The frame is the middle housing of a 750 W servo motor and holds its stator. z runs rearward from the motor's mounting face, y up.

- Flange meets it at z 10, register 113.93 mm to z 14.5. Bracket meets it at z 63.5, register 115.99 mm from z 59. One 1.5 mm O-ring at each end.
- Steel stator: 116 mm, z 20 to 56, 7.2 N·m, up to 90 °C. A 2 x 6 pin at the bottom, z 54, clocks it. Epoxy resin, poured into the frame round the stator, bonds to both.
- Four M5 bolts pass at radius 63.5, 33.5° + 90° steps. A 3 mm dowel enters each end 4 mm at radius 62.6, -40°.
- Wire outlet: 20 x 10 foot at y 62.8, z 57.9. Two legs, 3.2 wide, outer faces at x ±7.1, hook 0.8 outward below y 57.6.
- M8 screw heads, 13 mm, pass all corners at x, y ±51.3.
- Within 140 mm square; IP65.
- 12,000 a year.

At 12,000 a year a die casting in A380 pays for its tool and gives the outlet's pad and the scooped corners directly. The outside has 0.7° of draft and is widest at the rear.

The stator seat is bored to 115.91 mm, 0.09 mm tight. Heating the frame to 180 °C opens it by about 0.4 mm, so the stator drops in against a shoulder at z 20. At 90 °C the grip is almost gone, so resin and pin back it up. The pin alone would see 7.2 N·m at 58 mm, or 124 N. Its hole goes right through the wall, so for IP65 the pin is set in sealant, with the resin behind it.

The corner scoops have walls 42.5 mm from the centre lines and a 12 mm radius, which leaves 0.9 mm round an M8 head. The eight thick corners are cored 24 mm deep from each end to keep the metal even. That leaves only about 1 mm between a core and the rear O-ring seat, and 0.7 mm at the end face, where the seat's lead-in opens.

The window is 14.4 x 3.8 mm at flat ledges for the outlet's hooks, with at least 2.6 mm of land under its foot for sealant.

The part in CadQuery (millimetres):

```python
"""Frame."""

import math
import cadquery as cq


def polar(r, degrees):
    return r * math.cos(math.radians(degrees)), r * math.sin(math.radians(degrees))


def lean(height, degrees):
    """How far a drafted wall moves over its height."""
    return height * math.tan(math.radians(degrees))


FLANGE_SIDE = 123
FLANGE_T = 10
LEAD_IN = 0.5
BODY_HALF, CROWN_R = FLANGE_SIDE / 2, 700
SCOOP_WALL, SCOOP_R, EDGE_R = 42.5, 12, 2
FRAME_END_Z = 63.5
FRAME_DRAFT = 0.7
CORE_DRAFT = 3
PAD_W, PAD_FRONT_Z, PAD_TOP = 24, 51, 62.8
TIE_R = 63.5
TIE_ANGLE = 33.5
TIE_HOLE = 5.5
TIE_HOLES = [polar(TIE_R, TIE_ANGLE + 90 * k) for k in range(4)]
DOWEL_AT = polar(62.6, -40)
DOWEL_HOLE = 3.1
DOWEL_HOLE_DEPTH = 4.5
TIE_CORE, SPARE_CORE, CORE_TAIL = (TIE_R, TIE_ANGLE, 6.5), (64.5, -TIE_ANGLE, 8), (TIE_R, 30, 6.5)
PIN_DEPTH, PIN_DRAFT = 24, 2
CLOCK_PIN_D = 2
CLOCK_PIN_L = 6
PIN_GRIP = 0.02  # holes for pressed pins are reamed so much under size
CORD_ROOM = 1.15
CORD_GROOVE_W = 2
FRONT_REGISTER_D = 114
FRAME_BORE, BORE_RELIEF = 116.06, (116.6, 2)
SHEETS = 72
SHEET_T = 0.5
STACK_Z = 20
STACK = SHEETS * SHEET_T
STACK_END_Z = STACK_Z + STACK
STATOR_D = 116
STATOR_SEAT_D = STATOR_D - 0.09  # the frame is shrunk on at 180 C, and still grips at 90 C
STATOR_PIN_Z = 54
OUTLET_Z = 57.9
WINDOW_W, WINDOW_L, WINDOW_DRAFT, LEDGE_Y, LEDGE_R = 14.4, 3.8, 2, 57.7, 2  # the outlet's foot keeps 2.6 of land all round it
BARB = 0.8


def turned(*points):
    """A half section of (radius, z) points, revolved about Z."""
    return cq.Workplane("XZ").polyline(points).close().revolve(360, (0, 0, 0), (0, 1, 0))


def body_outline(z, inset=0.0):
    """Four crowned sides, with the corners scooped out for the key of the mounting bolts."""
    wall, edge, scoop = SCOOP_WALL - inset, EDGE_R - inset, SCOOP_R + inset
    # The centres of the edge's rounding and of the scoop's corner
    ex = SCOOP_WALL - EDGE_R
    ey = math.sqrt((CROWN_R - EDGE_R) ** 2 - ex**2) - (CROWN_R - BODY_HALF)
    s = SCOOP_WALL + SCOOP_R
    angle = math.degrees(math.acos(ex / (CROWN_R - EDGE_R)))
    dx, dy = polar(edge, angle)
    mx, my = polar(edge, angle / 2)
    x, y = ex + dx, ey + dy
    middle = s - scoop * math.sqrt(0.5)

    outline = cq.Workplane("XY", origin=(0, 0, z)).moveTo(-x, y)
    for cos, sin in ((1, 0), (0, 1), (-1, 0), (0, -1)):

        def at(px, py):
            return px * cos + py * sin, py * cos - px * sin

        outline = (
            outline.threePointArc(at(0, BODY_HALF - inset), at(x, y))
            .threePointArc(at(ex + mx, ey + my), at(wall, ey))
            .lineTo(*at(wall, s))
            .threePointArc(at(middle, middle), at(s, wall))
            .lineTo(*at(ey, wall))
            .threePointArc(at(ey + my, ex + mx), at(y, x))
        )
    return outline.close().val()


def frame_pad(end_z):
    """The low pad that the power outlet stands on."""
    return (
        cq.Workplane("ZX", origin=(0, PAD_TOP - 2.5, 0))
        .center(PAD_FRONT_Z - 0.1 + PAD_W / 2, 0)
        .rect(PAD_W, PAD_W + 0.2)
        .extrude(2.5, taper=CORE_DRAFT)
        .intersect(cq.Workplane("XY").rect(2 * FLANGE_SIDE, 2 * FLANGE_SIDE).extrude(end_z))
    )


def frame_window():
    """The way of the power wires, and the seat of the outlet's legs."""
    below = 4
    spread = 2 * lean(below, WINDOW_DRAFT)
    section = cq.Sketch().rect(WINDOW_L - spread, WINDOW_W - spread).vertices().fillet(0.3)
    return (
        cq.Workplane("ZX", origin=(0, LEDGE_Y - below, OUTLET_Z))
        .placeSketch(section)
        .extrude(PAD_TOP - LEDGE_Y + below, taper=-WINDOW_DRAFT)
    )


def pear(r, angle, d, z, inward):
    """A corner's core pin, from 1 outside the frame's end face."""
    head = cq.Vector(*polar(r, angle), z)
    tail = cq.Vector(*polar(CORE_TAIL[0], math.copysign(CORE_TAIL[1], angle)), z)
    large, small, span = d / 2 + lean(1, PIN_DRAFT), CORE_TAIL[2] / 2 + lean(1, PIN_DRAFT), (tail - head).Length
    x, y = polar(1, math.degrees(math.acos((large - small) / span)))
    return (
        cq.Workplane(cq.Plane(origin=head, xDir=tail - head, normal=(0, 0, inward)))
        .moveTo(large * x, -large * y)
        .lineTo(span + small * x, -small * y)
        .threePointArc((span + small, 0), (span + small * x, small * y))
        .lineTo(large * x, large * y)
        .threePointArc((-large, 0), (large * x, -large * y))
        .close()
        .extrude(PIN_DEPTH + 1, taper=PIN_DRAFT)
    )


def frame_pins():
    pins = cq.Workplane("XY")
    for z, inward in ((FLANGE_T - 1, 1), (FRAME_END_Z + 1, -1)):
        for core in (TIE_CORE, SPARE_CORE):
            pin = pear(*core, z, inward)
            for turn in range(0, 360, 90):
                pins = pins.add(pin.rotate((0, 0, 0), (0, 0, 1), turn))
    return pins


front, bore, c = FRONT_REGISTER_D / 2, FRAME_BORE / 2, LEAD_IN
body = cq.Solid.makeLoft(
    [body_outline(FLANGE_T, lean(FRAME_END_Z - FLANGE_T, FRAME_DRAFT)), body_outline(FRAME_END_Z)], True
)
frame = cq.Workplane(obj=body).union(frame_pad(FRAME_END_Z))
# Both O-ring seats, both registers, and the stator's seat with its shoulder
frame = frame.cut(
    turned((0, FLANGE_T), (front + CORD_ROOM + 0.3, FLANGE_T), (front + CORD_ROOM, FLANGE_T + c), (front + CORD_ROOM, FLANGE_T + CORD_GROOVE_W),
           (front, FLANGE_T + CORD_GROOVE_W), (front, STACK_Z), (BORE_RELIEF[0] / 2, STACK_Z), (BORE_RELIEF[0] / 2, STACK_Z + BORE_RELIEF[1]),
           (STATOR_SEAT_D / 2, STACK_Z + BORE_RELIEF[1]), (STATOR_SEAT_D / 2, STACK_END_Z - 1), (bore, STACK_END_Z), (bore, FRAME_END_Z - CORD_GROOVE_W),
           (bore + CORD_ROOM, FRAME_END_Z - CORD_GROOVE_W), (bore + CORD_ROOM, FRAME_END_Z - c), (bore + CORD_ROOM + 0.3, FRAME_END_Z),
           (0, FRAME_END_Z))
)
frame = frame.cut(frame_window())
frame = frame.cut(  # flat ledges for the outlet's barbs
    cq.Workplane("XY", origin=(0, LEDGE_Y - LEDGE_R, STACK_END_Z))
    .slot2D(WINDOW_W + 2 * BARB + 2 * LEDGE_R, 2 * LEDGE_R)
    .extrude(FRAME_END_Z - STACK_END_Z)
)
frame = frame.cut(  # for the stator's pin, in the underside
    cq.Workplane("XZ", origin=(0, -BODY_HALF, STATOR_PIN_Z))
    .circle((CLOCK_PIN_D - PIN_GRIP) / 2)
    .extrude(-CLOCK_PIN_L)
)
frame = frame.cut(frame_pins())
frame = frame.cut(cq.Workplane("XY").pushPoints(TIE_HOLES).circle(TIE_HOLE / 2).extrude(FRAME_END_Z + FLANGE_T))
for z in (FLANGE_T, FRAME_END_Z):
    frame = frame.cut(
        cq.Workplane("XY", origin=(*DOWEL_AT, z)).circle(DOWEL_HOLE / 2).extrude(DOWEL_HOLE_DEPTH, both=True)
    )

result = frame
```
